- Keeps the free end of a ball screw central inside a hollow steel rod that slides over it.
- Screw end: a 12 mm journal next to a 20 mm shoulder. A retaining clip leaves 14.2 mm of journal between shoulder and clip.
- Rod: bore of 28 mm, which moves 300 mm along the screw at up to 250 mm/s.
- The screw turns at up to 3,000 rpm; the rod doesn't turn.
- Side load is under 10 N, from the screw's own weight.
- Grease is present, and air must pass as the rod moves.
- 360 a year.

This is a lightly loaded bush that may slip on either surface. Acetal runs well against steel with little grease and won't score the rod's bore. At 3,000 rpm the 12 mm journal slides at 1.9 m/s, with only a few newtons on it.

The bore is 12.1 mm, so the guide turns freely on the screw. The outside is 27.6 mm, which leaves 0.2 mm all round in the rod. That is close enough to hold the tip, and the ring-shaped gap of about 17 mm² lets air past. At 14 mm long it has 0.2 mm of end play between shoulder and clip.

Both outer edges taper by 1 mm, so the rod finds its way over the guide at assembly. The piece is turned from rod, and is the same from either end.

The part in build123d (millimetres):

```python
"""Tip guide."""

from build123d import *

TIP_D = 12
GUIDE_D, GUIDE_L, GUIDE_PLAY = 27.6, 14, 0.1


def turned(*points):
    """A piece of revolution about Z from its section, as (diameter, z)."""
    with BuildPart() as piece:
        with BuildSketch(Plane.XZ):
            Polygon(*[(d / 2, z) for d, z in points], align=None)
        revolve(axis=Axis.Z)
    return piece.part


bore = TIP_D + GUIDE_PLAY

result = turned((bore, 0), (GUIDE_D - 2, 0), (GUIDE_D, 1), (GUIDE_D, GUIDE_L - 1), (GUIDE_D - 2, GUIDE_L), (bore, GUIDE_L))
```
